This is the upper skin of a prosthetic hand, over a circuit board whose top lies at z = 22 mm and whose radio aerial sits near x = 59 (x runs forward from the wrist joint on its axis, y to the thumb, z out of the back). It screws to a 51 mm round platform by M2.5 threads at x = 6, at 0° and ±72° from the top, and to an M2.5 hexagon standoff, 5 mm across flats, ending at (63, 0, 27.5); it meets the lower covers on a plane through the origin that rises 10.5° forward, where they carry a tongue 1.2 mm high, 1.1 mm under the skin. Fixed knuckles, 22.6 mm across, stand at x, z = 81.5, 21; 85.5, 25; 83.5, 23 and 82.5, 19.5, spaced 19.5 mm in y, and as a finger closes, the eyes of its two side plates, 16 mm across, swing up behind the knuckle, as far as 16.3 mm from its axis; a 12.6 mm button at x = 33.5, whose flange stops at z = 25.4, and a 3 mm lamp must show, and 150 shells a year take daily knocks.

A sculpted skin with undercuts at the knuckles, needed 150 times a year, doesn't repay a mould. It is sintered in PA12, blasted and dyed. Nylon also lets the radio through.

The wall is 2 mm. Behind each knuckle a 17 mm wide window takes the side plates' eyes as the finger closes, which leaves 2.5 mm of skin between neighbours. A 1.2 mm wall at the back of each window screens the board but doesn't seal it, as it ends 4 mm below the knuckle's axis.

The three strips of skin between the windows reach down 12 to 16 mm to the seam. At the front wall's 1.8 mm they would be too weak for daily knocks: one would break at about 4 N on its end (48 MPa x 2.5 x 1.8² / 6 / 15.6 mm), and behind it a 2.5 mm slot would lead past the walls to the board. So from z = 14, just above the seam, they are solid from the front back to x = 63. That makes them about 6 mm deep at the root, where they take 46 N from the front (48 MPa x 2.5 x 6² / 6 / 15.6 mm), over ten times as much, and it joins them to the walls, which shuts the slots.

The standoff, 5.8 mm over its corners, would catch the back wall of the third window from the thumb by 0.3 mm, and the middle strip too. A 6.4 mm round clearance through wall and strip, up to z = 27.5, keeps 0.3 mm from its corners. It leaves that wall only 0.5 mm thick where it meets the strip; the strip's 46 N don't count on the walls.

Along the seam a rebate starts 0.9 mm under the skin, so the lower covers' tongue enters with 0.2 mm to spare and holds the edges in line. The plane itself keeps a 0.2 mm gap.

Round the button the skin is thickened down to a flat at z = 25.4, which catches the flange; the hole is 13 mm, 0.2 mm clear all round. A shallow panel, 0.8 mm deep, frames it and leaves 1.2 mm of skin beside the thickened ring. A 7.2 mm boss stands on the standoff and leaves 2 mm under the screw's sunk head.

The part in build123d (millimetres):

```python
"""Back shell."""

import math
from bisect import bisect
from functools import cache
from itertools import accumulate
from build123d import *

CLEAR = {1.6: 1.7, 2: 2.2, 2.5: 2.7, 3: 3.2, 4: 4.3}
CASE_HALF = 5.4
FINGER_PITCH = 19.5
KNUCKLES = [(x, (1.5 - k) * FINGER_PITCH, z) for k, (x, z) in enumerate(((81.5, 21), (85.5, 25), (83.5, 23), (82.5, 19.5)))]
KNUCKLE_TIERS = ((11.3, 2), (10.2, 3.7), (9.2, CASE_HALF))
FOOT_LOW = -19.5
FOOT_HALF = 6.6
LINK_T = 1.2
LINK_GAP = 0.2
JOGGLE = 3.4
LINK_Y = tuple(CASE_HALF + LINK_GAP + LINK_T / 2 - step for step in (0, JOGGLE))  # mid-plane at the knuckle and at the middle joint
PLATE_T = 1
PLATE_Y = tuple(y + LINK_T / 2 + LINK_GAP + PLATE_T / 2 for y in LINK_Y)
THUMB_AT = (44, 14, -36.5)
SWING_ARM = 19
SWING_Y, SWING_Z = THUMB_AT[1], THUMB_AT[2] + SWING_ARM
SPIGOT_D = 7
PALM = ((0, -28, 28, -28, 28, 2, 2, -1.5), (8, -28.7, 29.5, -28.8, 28, 2.1, 2.1, -0.5), (18, -31.5, 38, -32.5, 28.2, 2.45, 2.05, 1),
        (28, -35, 43.5, -33, 29, 2.65, 1.65, 3), (40, -38, 44, -28, 30.2, 2.7, 1.75, 5.5), (52, -39.8, 43, -19, 31.5, 2.75, 2.4, 8),
        (65, -40.8, 42.3, -14, 33, 2.8, 3.1, 10), (79, -40.3, 42, -12.5, 33.3, 2.7, 3.4, 12))
SHELL_WALL = 2
SEAM_ANGLE = 10.5
SEAM_GAP = 0.2
FRONT_ROUND = 1.5
RIM_CHAMFER = 0.8
LIP, LIP_H, LIP_SPAN = (0.9, 1.1), 1.2, (30, 66)  # rebate and tongue under the skin
PALM_FLAT, HEEL, HEEL_WALL = -6.5, ((23, 17.5), (33, 7.5)), 1.8  # the heel's face: x, distance from the swing axis
FRONT_Y = (-50, -39, -28, -18, -9, 0, 8, 15, 22, 29, 37, 43, 50)
FRONT = {-40: (70.5,) * 13,  # the shells' front: at each height, x for each of FRONT_Y
         3: (70.5,) * 13,
         15: (72, 71.5, 71.5, 71.5, 72, 73, 73, 73, 71, 70, 70.5, 77, 82),
         24: (71, 70.5, 70, 69.5, 69, 72.5, 73, 72.5, 69.5, 68, 69.5, 73.5, 77),
         30: (69, 69, 68.5, 67.5, 66.5, 72, 72.5, 72, 67.5, 65, 66, 68, 70),
         36: (63, 63, 63, 63, 62.5, 68.5, 69, 68.5, 62, 58, 58.5, 59, 59)}
KNUCKLE_WINDOW, BAFFLE = (8.5, 6.2, 8), (-18.2, -17)  # half width, top, radius; the wall behind it, from the knuckle
STRIP_BACK, STRIP_LOW = 63, 14  # between the windows the skin is solid from this x to the front, and from this height, just above the seam
BUTTON_X, BUTTON_D, BUTTON_TOP, BUTTON_TILT = 33.5, 12.6, 29.1, 5
BUTTON_SEAT = 25.4
PANEL, PANEL_DEPTH, PANEL_BEVEL = (16.5, 44, 12.5), 0.8, 45  # x from, x to, half width, 3 above the button
BACK_SCREW_X, BACK_SCREW_SEAT, POST_L = 63, 29.5, 20
LAMP_AT, LAMP_WAY, LAMP_L = (21.8, 41.2, 11.8), (-0.5, 0.83, 0.25), 5.2
RIM_X, RIM_ANGLES, RIM_SEAT = 6, (0, 72, -72, 120, -120), 27.7
FRAME_PAD = 7.5
PLATFORM_D = 51
PLATFORM_H = 9
X, Y, Z = Vector(1, 0, 0), Vector(0, 1, 0), Vector(0, 0, 1)
CUT, KEEP = Mode.SUBTRACT, Mode.INTERSECT


def toward(r, angle):
    return r * math.cos(math.radians(angle)), r * math.sin(math.radians(angle))


def round_wrist(x, r, angle):
    return Vector(x, *toward(r, angle)[::-1])


def facing(at, way, x_dir=None):
    return Location(Plane(at, x_dir=x_dir, z_dir=way))


def outline(*corners):
    """A polygon; a corner's third number is its radius."""
    with BuildSketch() as flat:
        points = [c[:2] for c in corners]
        area = sum(a[0] * b[1] - a[1] * b[0] for a, b in zip(points, points[1:] + points[:1]))
        Polygon(*points[::1 if area > 0 else -1], align=None)
        for c in corners:
            if len(c) > 2 and c[2]:
                fillet(flat.vertices().sort_by_distance((*c[:2], 0))[0], c[2])
    return flat.sketch


def window(x0, x1, y0, y1, r=0):
    return outline((x0, y0, r), (x1, y0, r), (x1, y1, r), (x0, y1, r))


def discs(r, *centres):
    with BuildSketch() as flat:
        with Locations(*(centres or [(0, 0)])):
            Circle(r)
    return flat.sketch


def block(x0, x1, y0, y1, z0, z1):
    return Solid.make_box(x1 - x0, abs(y1 - y0), z1 - z0, Plane((x0, min(y0, y1), z0)))


def across(sketch, y0, y1, mode=Mode.ADD):
    """Extrudes a side view (x, z) from y0 to y1."""
    extrude(Plane.XZ.offset(-y0) * sketch, amount=abs(y1 - y0), dir=Y * math.copysign(1, y1 - y0), mode=mode)


def turned(*corners, mode=Mode.ADD, at=Location()):
    """Revolves corners (radius, z) about the z axis of at."""
    revolve(at * (Plane.XZ * outline(*corners)), Axis(at.position, Plane(at).z_dir), mode=mode)


def drilled(at, way, d, depth, mode=CUT):
    add(Solid.make_cylinder(d / 2, depth, Plane(at, z_dir=way)), mode=mode)


ALONG_X = Rot(0, 90, 0)


def section(x, y0, y1, z0, z1, above, below, mid):
    """A full oval across X, widest at height mid; above and below: 2 an ellipse, 4 nearly square."""
    y, half, edges = (y0 + y1) / 2, (y1 - y0) / 2, []
    for high, power in ((z1 - mid, above), (z0 - mid, below)):
        turns = [k * math.pi / 400 for k in range(401)]
        rise = [abs(math.sin(t)) ** (2 / power) if 0 < k < 400 else 0 for k, t in enumerate(turns)]
        fine = [Vector(x, y + half * math.copysign(abs(math.cos(t)) ** (2 / power), math.cos(t)), mid + high * r) for t, r in zip(turns, rise)]
        run = [0, *accumulate((b - a).length for a, b in zip(fine, fine[1:]))]
        spots = [(bisect(run, s := run[-1] * k / 12) - 1, s) for k in range(1, 12)]
        points = [fine[0], *(fine[i] + (fine[i + 1] - fine[i]) * ((s - run[i]) / (run[i + 1] - run[i])) for i, s in spots), fine[-1]]
        ways = [Vector(0, 0, way * high).normalized() * (run[-1] / 12) for way in (1, -1)]
        edges.append(Edge.make_spline(points, ways, parameters=list(range(13)), scale=False))
    return Wire(edges)


def domed(row, depth):
    """Rows that close a body's end over depth."""
    x, y0, y1, z0, z1, above, below, mid = row
    y = (y0 + y1) / 2
    return [(x + depth * (1 - math.sqrt(1 - f * f)), y + (y0 - y) * f, y + (y1 - y) * f, mid + (z0 - mid) * f, mid + (z1 - mid) * f, above, below, mid)
            for f in (0.12, 0.2, 0.3, 0.4, 0.5, 0.6, 0.7, 0.8, 0.87, 0.93, 0.97, 0.99, 1)]


def even(rows, count):
    """Rows at even steps, on curves through the given ones that never overshoot."""
    steps = [math.hypot(b[0] - a[0], max(abs(v - u) for u, v in zip(a[1:5], b[1:5]))) for a, b in zip(rows, rows[1:])]
    rates = [[(v - u) / h for u, v in zip(a, b)] for a, b, h in zip(rows, rows[1:], steps)]
    slopes = [rates[0], *([2 * p * q / (p + q) if p * q > 0 else 0 for p, q in zip(a, b)] for a, b in zip(rates, rates[1:])), rates[-1]]
    out = []
    for i in range(count):
        s, k = i * sum(steps) / (count - 1), 0
        while k < len(steps) - 1 and s > steps[k]:
            s, k = s - steps[k], k + 1
        t, h = s / steps[k], steps[k]
        out.append([(1 + 2 * t) * (1 - t) ** 2 * a + t * (1 - t) ** 2 * h * p + t * t * (3 - 2 * t) * b + t * t * (t - 1) * h * q
                    for a, b, p, q in zip(rows[k], rows[k + 1], slopes[k], slopes[k + 1])])
    return out


@cache
def body(rows, wall=0.0, start=0.0, end=0.0, count=24):
    """A smooth solid along X through rows, or with wall the room inside it; start and end: depth of a dome there."""
    if wall:
        near = [(rows[max(k - 1, 0)], rows[min(k + 1, len(rows) - 1)]) for k in range(len(rows))]
        rows = [(r[0], *(r[i] + wall * math.hypot(1, (b[i] - a[i]) / (b[0] - a[0])) * (1 if i % 2 else -1) for i in range(1, 5)), *r[5:]) for r, (a, b) in zip(rows, near)]
    first = domed((rows[0][0] + wall, *rows[0][1:]), start - wall) if start else [rows[0]]
    last = domed((rows[-1][0] - wall, *rows[-1][1:]), wall - end)[::-1] if end else [rows[-1]]
    return Solid.make_loft([section(*r) for r in even([*first, *rows[1:-1], *last], count)])


def front_limit(wall):
    """All that lies ahead of the shells' waved front."""
    wires = []
    for z, *row in even([(z, *row) for z, row in FRONT.items()], 24):
        edge = [Vector(x - wall, y, z) for x, y in zip(row, FRONT_Y)]
        rest = [edge[-1], Vector(95, FRONT_Y[-1], z), Vector(95, FRONT_Y[0], z), edge[0]]
        wires.append(Wire([Edge.make_spline(edge, parameters=list(FRONT_Y)), *(Edge.make_line(p, q) for p, q in zip(rest, rest[1:]))]))
    return Solid.make_loft(wires)


def palm_hollow(wall):
    """The hollow of the hand: a flat palm, and the heel's face, which is a cone about the swing axis."""
    (back, wide), (front, narrow) = HEEL
    with BuildPart() as hollow:
        add(block(back - wall, 90, -60, 60, -50, PALM_FLAT + wall))
        loft([Plane.YZ.offset(x - wall) * outline((-70, SWING_Z - r), (SWING_Y + r, SWING_Z - r, r), (SWING_Y + r, 10), (-70, 10))
              for x, r in ((back - 1, wide + 1 - 0.4 * wall), (front, narrow - 0.4 * wall))], mode=CUT)
    return hollow.part


SEAM = Rot(0, -SEAM_ANGLE, 0)
LAMP = facing(LAMP_AT, LAMP_WAY) * Pos(0, 0, -LAMP_L)


@cache
def shell():
    """The palm's whole skin, before it is parted into three."""
    half, top, corner = KNUCKLE_WINDOW
    with BuildPart() as room:
        add(body(PALM, SHELL_WALL))
        add(block(PLATFORM_H + 0.3, 90, -60, 60, -50, 50), mode=KEEP)
        add(front_limit(HEEL_WALL), mode=CUT)
        add(palm_hollow(HEEL_WALL), mode=CUT)
        for x, y, z in KNUCKLES:
            add(block(x + BAFFLE[0], x + BAFFLE[1], y - half, y + half, z - 4, 40), mode=CUT)
        for (_, y0, _), (_, y1, _) in zip(KNUCKLES, KNUCKLES[1:]):  # the strips between the windows stay solid
            add(block(STRIP_BACK, 90, y0 - half, y1 + half, STRIP_LOW, 50), mode=CUT)
    with BuildPart() as skin:
        add(body(PALM))
        add(front_limit(0), mode=CUT)
        fillet(skin.faces().sort_by(Axis.X)[-1].edges(), FRONT_ROUND)
        r = PALM[0][2]
        turned((r - RIM_CHAMFER - 1, -1), (r + 3, -1), (r + 3, RIM_CHAMFER + 3), mode=CUT, at=ALONG_X)
        add(palm_hollow(0), mode=CUT)
        add(room.part, mode=CUT)
        drilled((-1, 0, 0), X, PLATFORM_D + 0.2, PLATFORM_H + 1.3)
        for x, y, z in KNUCKLES:
            at = Pos(x, z)
            across(at * discs(KNUCKLE_TIERS[1][0] + 0.5), y - half, y + half, CUT)
            across(at * discs(KNUCKLE_TIERS[0][0] + 0.9), y - 3.3, y + 3.3, CUT)
            across(at * window(-18, 0, FOOT_LOW - 0.3, -4), y - FOOT_HALF - 0.3, y + FOOT_HALF + 0.3, CUT)
            extrude(Plane.YZ.offset(x) * Pos(y, z) * outline((-half, -15), (half, -15), (half, top, corner), (-half, top, corner)), amount=BAFFLE[1] + 0.1, mode=CUT)
            for side in (1, -1):  # the side plates' eyes swing in here
                across(at * outline((0, -4), (0, top), (BAFFLE[1] + 0.1, top, 3.4), (BAFFLE[1] + 0.1, -4)), y + side * (PLATE_Y[0] - PLATE_T), y + side * half, CUT)
        for angle in RIM_ANGLES:
            drilled(round_wrist(RIM_X, 20, angle), round_wrist(0, 1, angle), CLEAR[2.5], 12)
            drilled(round_wrist(RIM_X, RIM_SEAT, angle), round_wrist(0, 1, angle), 5.2, 5)
        drilled((HEEL[1][0] - 3, SWING_Y, SWING_Z), X, SPIGOT_D + 0.6, 4)
    return skin.part


with BuildPart() as panel:
    extrude(Pos(0, 0, BUTTON_TOP + 3) * window(*PANEL[:2], -PANEL[2], PANEL[2], 9), amount=7, dir=-Z, taper=PANEL_BEVEL)
    add(Pos(0, 0, -PANEL_DEPTH) * body(PALM), mode=CUT)
with BuildPart() as rebate:
    add(SEAM * block(LIP_SPAN[0] - 0.5, LIP_SPAN[1] + 0.5, -60, 60, -1, LIP_H + 0.2))
    add(body(PALM, LIP[0]), mode=KEEP)
with BuildPart() as back:
    add(shell())
    add(SEAM * block(-20, 100, -60, 60, SEAM_GAP, 60), mode=KEEP)
    add(rebate.part, mode=CUT)
    turned((0, BUTTON_SEAT), (9, BUTTON_SEAT), (9, 27.4), (0, 27.4), at=Pos(BUTTON_X, 0))
    turned((0, -2.5), (8.6, -2.5), (8.6, -0.9), (0, -0.9), at=Pos(BUTTON_X, 0, BUTTON_TOP) * Rot(0, -BUTTON_TILT, 0))
    add(panel.part, mode=CUT)
    drilled((BUTTON_X, 0, 20), Z, BUTTON_D + 0.4, 20)
    drilled((BACK_SCREW_X, 0, FRAME_PAD + POST_L), Z, 7.2, 4, Mode.ADD)
    drilled((BACK_SCREW_X, 0, FRAME_PAD), Z, 6.4, POST_L)  # clears the standoff's corners
    drilled((BACK_SCREW_X, 0, 20), Z, CLEAR[2.5], 20)
    drilled((BACK_SCREW_X, 0, BACK_SCREW_SEAT), Z, 5.4, 10)
    turned((0, 1), (2.6, 1), (2.6, 3), (0, 3), at=LAMP)
    turned((0, -1), (2.1, -1), (2.1, 1), (1.55, 1), (1.55, 8), (0, 8), mode=CUT, at=LAMP)

result = back.part
```
